- Moving plate of a 400 kN press; carries the upper tool.
- Datum: the ram's axis at the working (lower) face.
- Above: a 170 flange on the piston rod, with eight M10 threads on a 120 circle, open downward. It pushes with up to 442 kN and pulls back with 82 kN.
- Four guide rods stand on top at x = ±140, y = ±125, in 70 collars, each held by four M6 screws on a 54 circle.
- Upper tools: M12 threads at x = ±60 and ±180, y = ±90.
- Two inductive switches, 18 in diameter with 8 mm range, look at its right side. Their noses are at x = 254, their axes at y = 187.
- At the top of the stroke the frame comes to y = 207.
- 360 a year, indoors.

The switches fix the outline. The right side must stand within 8 mm of x = 254 and reach past y = 196, yet the frame allows only 207. So the plate is 500 x 400, which leaves a 4 mm sensing gap and 7 at the back.

I use C45 plate, milled, drilled and ground to 39.5. Under an even load of 2.2 MPa, the 165 beyond the flange bends it with 2.2 x 165²/2 over 39.5²/6, about 115 MPa averaged over the width. Close to the flange it is higher, so a tool that bears only at the edges needs its own top plate.

The flange screws come from below, with heads in 18 x 12 counterbores, and carry only the pull: 10 kN each. Tool threads are blind, 24 deep, with 10 of metal above the drill point. The collar threads are blind from the top, so they leave the tool face whole.

The model, in CadQuery:

```python
"""Platen, modelled upside down: the working face is z = 0 and faces up, the side toward flange and collars is z = -TABLE_T."""

import math

import cadquery as cq

TABLE_W = 500
TABLE_D = 400
TABLE_PLATE, GROUND = 40, 0.25  # ground off each face
TABLE_T = TABLE_PLATE - 2 * GROUND
SLOT_Y = 90
TABLE_CBORE = (18, 12)
TOOL_PITCH, TOOL_THREAD = 120, 12  # two rows of four threads in the platen take the upper tool
GUIDES = (280, 250)
COLLAR_PCD = 54
HUB_PCD = 120
PITCH = {4: 0.7, 5: 0.8, 6: 1, 8: 1.25, 10: 1.5, 12: 1.75}
TAP_DRILL = {4: 3.3, 5: 4.2, 6: 5, 8: 6.8, 10: 8.5, 12: 10.2}
CLEAR = {4: 4.5, 5: 5.5, 6: 6.6, 8: 9, 10: 11, 12: 13.5}
TAP_DEPTH = {5: 12, 6: 13, 8: 16, 10: 22, 12: 24}  # blind threads


def grid(pitch):
    return [(x * pitch[0] / 2, y * pitch[1] / 2) for x, y in ((-1, -1), (1, -1), (1, 1), (-1, 1))]


def circle(pcd, count, start=0):
    angles = [math.radians(start + 360 * k / count) for k in range(count)]
    return [(pcd / 2 * math.cos(a), pcd / 2 * math.sin(a)) for a in angles]


def round_guides(pcd):
    return [(x + u, y + v) for x, y in grid(GUIDES) for u, v in circle(pcd, 4, 45)]


def tapped(body, points, size):
    """Blind threads, down from the current workplane."""
    return (
        body.pushPoints(points)
        .hole(size, TAP_DEPTH[size])
        .pushPoints(points)
        .hole(TAP_DRILL[size], TAP_DEPTH[size] + 3 * PITCH[size])
    )


HUB_SCREWS, TOOL_HOLES = circle(HUB_PCD, 8), [(TOOL_PITCH * (k - 1.5), y) for y in (-SLOT_Y, SLOT_Y) for k in range(4)]

platen = cq.Workplane("XY").rect(TABLE_W, TABLE_D).extrude(-TABLE_T)
platen = tapped(platen, TOOL_HOLES, TOOL_THREAD)
platen = platen.pushPoints(HUB_SCREWS).cboreHole(CLEAR[10], TABLE_CBORE[0], TABLE_CBORE[1])

underside = cq.Workplane(cq.Plane(origin=(0, 0, -TABLE_T), xDir=(1, 0, 0), normal=(0, 0, -1)))
platen = tapped(platen.copyWorkplane(underside), round_guides(COLLAR_PCD), 6)

result = platen
```
